This closes the top of a cast box with lamp light and mirrors inside, so it must be lightproof and must not reflect. It also comes off when someone realigns the optics.

The box's outer edge in plan, in instrument coordinates: (-119.5,53), (-73.5,53), (-73.5,104.5), (-22,104.5), (-22,244.1), (-54.6,251), (-89.4,251), (-119.5,244.6), with corners of about 4 mm, 12 at the two rearmost. The cover rests on six posts with M3 threads, 1 mm above the walls, at (-120.5,80), (-120.5,190), (-72,246.5), (-21,215), (-21,160) and (-77,52). A soft seal fills the gap and pushes up lightly. Screws are M3 x 6 with 5.7 mm heads. Nothing else loads it. We make 3,000 instruments a year, with one cover each.

A flat lid on posts of equal height needs no forming at all. I cut it by laser from 1.5 mm aluminium 5052, with no bends and no tool to pay for, and anodise it black against reflections.

The outline is that of the box, so the seal is backed over its full width. Five of the six posts stand 1 mm outside that outline, where a screw head would hang over the edge. There the plate gets round ears of 4.5 mm radius, which carry the 5.7 mm heads fully.

The holes are 3.4 mm for M3, enough play for a casting's posts. The thickness leaves 4.5 mm of a 6 mm screw in the thread, a diameter and a half. The plate rests on metal posts, so tightening the screws can't crush the seal, and the cover returns to the same height after each service.

The part in OpenSCAD (millimetres):

```openscad
// Optics cover.

$fn = 96;

function slope(angle) = tan(angle);

BEAM_Z = 97;
HALF_ANGLE = 24;
EXIT_X = -100;
ENTRY_X = -44;
MIRROR_Y = 230.5;
MIRROR_T = 4;
PLATE_T = 6;
PLATE_GAP = 5;
CHASSIS_TOP = 113;
BOX_WALL = 2.5;
ROOM_LEAN = 1.25;
RISE = CHASSIS_TOP - BEAM_Z;
GABLE = MIRROR_T + PLATE_T + PLATE_GAP + RISE * slope(ROOM_LEAN);

// Corners of the rear wall, which stands square to each mirror, at a depth behind its face.
function gable(depth, x0, x1, y, r) =
    let (
        behind = MIRROR_Y + depth / cos(HALF_ANGLE / 2),
        fall = slope(HALF_ANGLE / 2),
        knee = (y - behind) / fall
    )
    [
        [x1, behind - (x1 - ENTRY_X) * fall, r],
        [ENTRY_X - knee, y, 12],
        [EXIT_X + knee, y, 12],
        [x0, behind - (EXIT_X - x0) * fall, r]
    ];

// Each corner is [x, y, fillet radius].
BOX = concat(
    [[-119.5, 53, 4], [-73.5, 53, 4], [-73.5, 104.5, 3], [-22, 104.5, 4]],
    gable(GABLE + BOX_WALL, -119.5, -22, 251, 4)
);
COVER_SCREWS = [[-120.5, 80], [-120.5, 190], [-72, 246.5], [-21, 215], [-21, 160], [-77, 52]];
COVER_T = 1.5;
eps = 0.01;

function xy(p) = [p[0], p[1]];
function unit(v) = v / norm(v);

// Arc of radius r that rounds corner b between its neighbours a and c.
function fillet(a, b, c, r) =
    let (
        u = unit(a - b),
        v = unit(c - b),
        half = acos(u * v) / 2,
        centre = b + unit(u + v) * r / sin(half),
        start = b + u * r / tan(half) - centre,
        from = atan2(start[1], start[0]),
        turn = -sign(cross(u, v)) * (180 - 2 * half),
        steps = ceil(abs(turn) * $fn / 360)
    )
    [for (i = [0 : steps]) centre + r * [cos(from + turn * i / steps), sin(from + turn * i / steps)]];

// The face inside an outline.
module plan(corners) {
    n = len(corners);
    polygon([
        for (i = [0 : n - 1])
            each fillet(
                xy(corners[(i + n - 1) % n]),
                xy(corners[i]),
                xy(corners[(i + 1) % n]),
                corners[i][2]
            )
    ]);
}

difference() {
    linear_extrude(COVER_T) {
        plan(BOX);
        for (p = COVER_SCREWS)
            translate(p) circle(4.5);
    }
    for (p = COVER_SCREWS)
        translate([p[0], p[1], -eps]) cylinder(r = 1.7, h = COVER_T + 2 * eps);
}
```
